Eighty pieces a year. In each finger of a prosthetic hand, a pair of these parts stiffens the plastic fork at the knuckle, one on each inner face.

- Datum: the 2.5 mm hinge pin. A second 2.5 mm pin, pulled by the drive rod, lies 6 mm away, 43° from the finger's long axis.
- The rod pulls with up to 610 N. It may run 2.85 mm off the finger's middle, and the pair stands 10.6 mm apart, so one part can take 470 N.
- The pull must pass from pin to pin without loading the plastic holes. The turning moment must go on into the plastic finger, which continues at least 45 mm beyond the hinge.
- The plastic cheek is 2.5 mm thick and must keep most of that.
- The part lies in a bed cut into the cheek, 0.1 mm wider all round than its outline, and is glued there with epoxy.

Plastic cannot bear 470 N on a 2.5 mm pin through a thin cheek, so this is a hard steel strip only 0.6 mm thick, which leaves 1.9 mm of cheek. In the hole the pin presses with 470 / (2.51 x 0.6) = 312 MPa. The eye has 1.05 mm of steel each side of the hole, so its section sees 470 / (2 x 1.05 x 0.6) = 373 MPa. Spring steel 301 bears both.

The two pins form a couple of about 2 N m on the plate. A tail reaching to 21.3 mm from the hinge, with a 2.3 mm radius round its end, spreads that along the print instead of levering at the holes. For this the epoxy must fill the 0.1 mm round the plate; while it cures, two waxed pins keep the holes in line.

The outline is laser-cut from flat strip. A laser edge is too rough for a pin, so both holes are drilled and reamed in one jig, 0.01 mm over the pin. The plate has no left or right hand, so one part serves both cheeks.

CAD program (OpenSCAD, mm):

```openscad
// Fork plate. Takes the rod's force from pin to pin, 310 MPa in its holes at 20 N on the fingertip, and hands only the moment on to the print, along its tail

$fn = 96;

HINGE_PIN = 2.5;
FORK_T = 0.6;
FORK_EYE = 2.3;
FORK_TAIL = [0, 19];
FORK_PLAY = 0.01;
ROCKER_R = 6;
ROCKER_A = 43;

eps = 0.01;

// The point [x, y] at r from the origin, turned by angle from +y, the finger's long axis, toward the palm, which lies at -x.
function polar(r, angle) = [-r * sin(angle), r * cos(angle)];

module fork_sketch() {
    offset(r = FORK_EYE)
        polygon([[0, 0], FORK_TAIL, polar(ROCKER_R, ROCKER_A)]);
}

difference() {
    linear_extrude(FORK_T)
        fork_sketch();
    for (p = [[0, 0], polar(ROCKER_R, ROCKER_A)])
        translate([p[0], p[1], -eps])
            cylinder(d = HINGE_PIN + FORK_PLAY, h = FORK_T + 2 * eps);
}
```
